The idler of a toothed belt is shifted to set the tension, then locked. This piece sits outside the beam, takes the idler axle's thread and hides the opening.

- Beam wall: 12 thick, with a slot 10.2 wide and 18.2 long through it; the axle may stand anywhere along 8 mm of travel.
- Groove for small slot nuts: along the wall's outer face at the axle's height, 4.2 wide at its mouth, 8 wide inside and 6.3 deep. The slot cuts through it.
- Axle: M6, its tip 3 below the wall's outer face. It is turned with a key from inside while a hand holds this piece.
- Clamping must press on the wall, not on the tensioner behind it.
- The belt pulls the axle along the slot with 60 N.
- Room outside, from the axle at mid-travel: 30 to the beam's end and 28.4 up to a T-slot that must stay free.
- Dust and wiping water reach the outside.
- 240 a year.

The piece is nut and cover in one: a disc with a hub, turned from a slug of 6061-T6 in two chuckings.

The hub is 10 mm across, so it slides in the 10.2 mm slot and guides the axle. It is 10 mm long in a 12 mm wall, so it never touches the tensioner, and the whole clamping force goes into the wall.

The M6 thread is 8.5 mm deep, of which the axle fills 7 mm. It is blind, so the outside stays closed and wipes clean.

The disc is 52 mm across and 5 mm thick. At either end of the travel the slot reaches 13.1 mm from the axis, so from the front it stays well covered. The rest of the width gives the hand a rim to hold against the key. At full tension the disc is flush with the beam's end, and it stays 2.4 mm below the T-slot. Its outer edge is bevelled by 1 mm.

The disc alone would not close the groove, which runs on beneath it, 6.3 mm deep, and opens into both ends of the slot: dust and wiping water would get in that way. So once the groove's nuts are in, and before this piece is fitted, the groove is filled with neutral-curing silicone for 10 mm beyond each end of the slot. That reaches 19.1 mm from mid-travel, and the disc always covers 22 mm. The silicone is struck off flush with the wall and with the slot's ends, and cures before the disc goes on, so hub and disc still slide when the belt is tensioned.

CAD program (CadQuery, mm):

```python
"""Idler cap. Covers the tensioning slot; its hub is the idler axle's nut."""

import cadquery as cq

PITCH = {2.5: 0.45, 3: 0.5, 4: 0.7, 5: 0.8, 6: 1.0}
CHAMFER = 0.5  # on the hub's end
CAP_HUB_D = 10
CAP_HUB_L = 10
CAP_THREAD = 8.5
CAP_D, CAP_T, CAP_BEVEL = 52, 5, 1  # covers the slot, and the silicone that fills the groove at its ends


def core(size):
    return size - PITCH[size]


def tapped(face, size, depth):
    """A blind thread, drilled three pitches deeper."""
    thread = face.circle(size / 2).extrude(depth)
    drill = face.circle(core(size) / 2).extrude(depth + 3 * PITCH[size])
    return thread.union(drill)


hub, rim = CAP_HUB_D / 2, CAP_D / 2
cap = (
    cq.Workplane("XY")
    .polyline([
        (-CAP_HUB_L, 0),
        (-CAP_HUB_L, hub - CHAMFER),
        (CHAMFER - CAP_HUB_L, hub),
        (0, hub),
        (0, rim),
        (CAP_T - CAP_BEVEL, rim),
        (CAP_T, rim - CAP_BEVEL),
        (CAP_T, 0),
    ])
    .close()
    .revolve(360, (0, 0, 0), (1, 0, 0))
    .cut(tapped(cq.Workplane("YZ", origin=(-CAP_HUB_L, 0, 0)), 6, CAP_THREAD))
)

result = cap
```
